A D-shaped cover closes a robot's wrist housing, and this part keeps dust and splashing water out of the joint between them, to IP54. The cover's edge is an arc of 68 mm radius about the origin that runs into straight sides at y = ±68 mm and a nearly flat end at x = 92 mm with 22 mm corners; the housing's rim is 6 mm wide and lies 2 mm further out, and four M4 screws pass at (-44, ±44) and (78, ±57) mm, where the housing has bosses 17 mm across. The cover comes off for service and some grease may reach the joint; with two covers on each arm, 200 pieces are needed a year.

Grease rules out natural rubber, so this is NBR sheet, 1 mm thick. Tightening the cover squeezes it to 0.8 mm, enough to take up small unevenness in two machined faces.

The outline follows the cover's edge, so the rubber hardly shows. The band is 5 mm wide, of which 4 mm lies on the housing's rim and 1 mm hangs inside it.

The screws sit at the band's inner edge or inside it, so the band alone would not surround their 4.5 mm holes. At each screw it therefore widens to a round pad of 12 mm, which keeps 3.75 mm of rubber round the hole and rests on the housing's boss. The screws also hold the gasket in place while the cover goes on.

The shape is flat, and 200 a year do not pay for a moulding tool, so it is cut by laser.

CAD program (FreeCAD, mm):

```python
"""Wrist gasket."""

import math

import FreeCAD as App
import Part
from FreeCAD import Vector

WRIST_WALL = 6
WRIST_R = 70
WRIST_NOSE = 94
WRIST_CORNER = 24
WRIST_CAP = dict(inset=2, screws=[(-44, 44), (-44, -44), (78, 57), (78, -57)])
GASKET = 1
CLEAR = {3: 3.4, 4: 4.5, 5: 5.5, 6: 6.6, 8: 9, 10: 11, 12: 13.5}


def bore(diameter, depth, points=((0, 0),), z=0):
    """Holes from height z downward."""
    return [Part.makeCylinder(diameter / 2, depth, Vector(x, y, z - depth)) for x, y in points]


def boss(diameter, height, points=((0, 0),), z=0):
    """Round pads from height z upward."""
    return [Part.makeCylinder(diameter / 2, height, Vector(x, y, z)) for x, y in points]


def pocket_section(inset=0):
    """The wrist housings' D shape, which makes room for the wiring beside the drive."""
    r, nose = WRIST_R - inset, WRIST_NOSE - inset
    corner = max(WRIST_CORNER - inset, 8)

    # The nose is a shallow arc, 4 high over the full width
    nose_r = (r**2 + 4**2) / (2 * 4)
    nose_x = nose - nose_r

    # Corner arcs tangent to the straight sides and the nose
    corner_y = r - corner
    corner_x = nose_x + math.sqrt((nose_r - corner)**2 - corner_y**2)
    angle = math.atan2(corner_y, corner_x - nose_x)
    middle = (angle + math.pi / 2) / 2
    end_x = nose_x + nose_r * math.cos(angle)
    end_y = nose_r * math.sin(angle)
    mid_x = corner_x + corner * math.cos(middle)
    mid_y = corner_y + corner * math.sin(middle)

    edges = [
        Part.Arc(Vector(0, r, 0), Vector(-r, 0, 0), Vector(0, -r, 0)),
        Part.LineSegment(Vector(0, -r, 0), Vector(corner_x, -r, 0)),
        Part.Arc(Vector(corner_x, -r, 0), Vector(mid_x, -mid_y, 0), Vector(end_x, -end_y, 0)),
        Part.Arc(Vector(end_x, -end_y, 0), Vector(nose, 0, 0), Vector(end_x, end_y, 0)),
        Part.Arc(Vector(end_x, end_y, 0), Vector(mid_x, mid_y, 0), Vector(corner_x, r, 0)),
        Part.LineSegment(Vector(corner_x, r, 0), Vector(0, r, 0)),
    ]
    return Part.Face(Part.Wire([e.toShape() for e in edges]))


gasket = pocket_section(WRIST_CAP["inset"]).extrude(Vector(0, 0, GASKET))
gasket = gasket.cut(pocket_section(WRIST_WALL + 1).extrude(Vector(0, 0, GASKET)))
gasket = gasket.multiFuse(boss(12, GASKET, WRIST_CAP["screws"])).removeSplitter()
gasket = gasket.cut(bore(CLEAR[4], GASKET, WRIST_CAP["screws"], GASKET)).removeSplitter()

result = gasket
Part.show(result)
```
